- Carries a glass display tube in front of an upright circuit board, so that its soldered leads don't bear its 70 g.
- Datum: board's front face z 0, tube centre x 0, y 0.
- Tube: 156 x 34 x 8 mm. Its leads run down to the board along a line at y 19.5.
- Cushions: two foam pads, 12 x 24 x 3 mm, stuck between holder and tube at x ±72.
- Board: 1.6 mm thick, with 3.4 mm holes at x ±72, y 0. Adhesive tape holds the holder to it.
- Front panel: its back is at z 13.5 and must not touch the glass.
- Warm, dry air; knocks when the set is put down.
- 60,000 a year.

The height is what matters: 13.5 mm less 8 of glass and 3 of foam leaves 2.5 mm. A 2 mm base puts the tube's face at z 13, with 0.5 mm to spare.

The holder is a flat ABS moulding, 161 x 34 mm, and 36 mm at its two ledges. Its upper edge is at y 17, so it stays clear of the leads. Two windows, 56 x 20 mm, take out plastic where nothing rests and leave solid ground under both cushions.

A wall at each end rises to z 9, half-way up the glass, and leaves 0.4 mm of play. These walls stop the tube only endways. Its weight, and the knocks when the set is put down, push it down the board, toward -y. With only the soft foam to hold the glass there, the leads would take load that they shouldn't bear as the foam gives. So the base runs on from y -17 to y -19 at x ±72, 12 mm wide, and carries a 1.8 mm wall there, with its inner face at y -17 and its top at z 9. The tube is set down on these two ledges before its leads are soldered. Two 3.1 mm pegs locate the holder in the board's holes, so the tape only has to hold it down. The mould parts at the face that lies on the board and needs no slides.

CAD program (CadQuery, mm):

```python
"""Tube holder. Cradle of the display tube."""

import cadquery as cq

DRAFT = 1
TUBE_SIZE = (156, 34)
HOLDER_T = 2
CUSHION_T = 3
HOLDER_PEG_X = 72
LEDGE_W = 12

w, h = TUBE_SIZE

windows = (
    cq.Workplane("XY")
    .rarray(62, 1, 2, 1)
    .rect(56, h - 14)
    .extrude(HOLDER_T)
    .edges("|Z")
    .fillet(3)
)
lips = (
    cq.Workplane("XY")
    .workplane(offset=HOLDER_T)
    .rarray(w + 2.6, 1, 2, 1)
    .rect(1.8, h - 4)
    .extrude(CUSHION_T + 4, taper=DRAFT)
)
# Two ledges under the tube's lower edge carry its weight
ledge_bases = (
    cq.Workplane("XY")
    .center(0, -h / 2)
    .rarray(2 * HOLDER_PEG_X, 1, 2, 1)
    .rect(LEDGE_W, 4)
    .extrude(HOLDER_T)
)
ledges = (
    cq.Workplane("XY")
    .workplane(offset=HOLDER_T)
    .center(0, -h / 2 - 0.9)
    .rarray(2 * HOLDER_PEG_X, 1, 2, 1)
    .rect(LEDGE_W, 1.8)
    .extrude(CUSHION_T + 4, taper=DRAFT)
)
pegs = (
    cq.Workplane("XY")
    .rarray(2 * HOLDER_PEG_X, 1, 2, 1)
    .circle(1.55)
    .extrude(-2.5)
)

holder = (
    cq.Workplane("XY")
    .rect(w + 5, h)
    .extrude(HOLDER_T)
    .edges("|Z")
    .fillet(1)
    .cut(windows)
    .union(ledge_bases)
    .union(lips)
    .union(ledges)
    .union(pegs)
)

result = holder
```
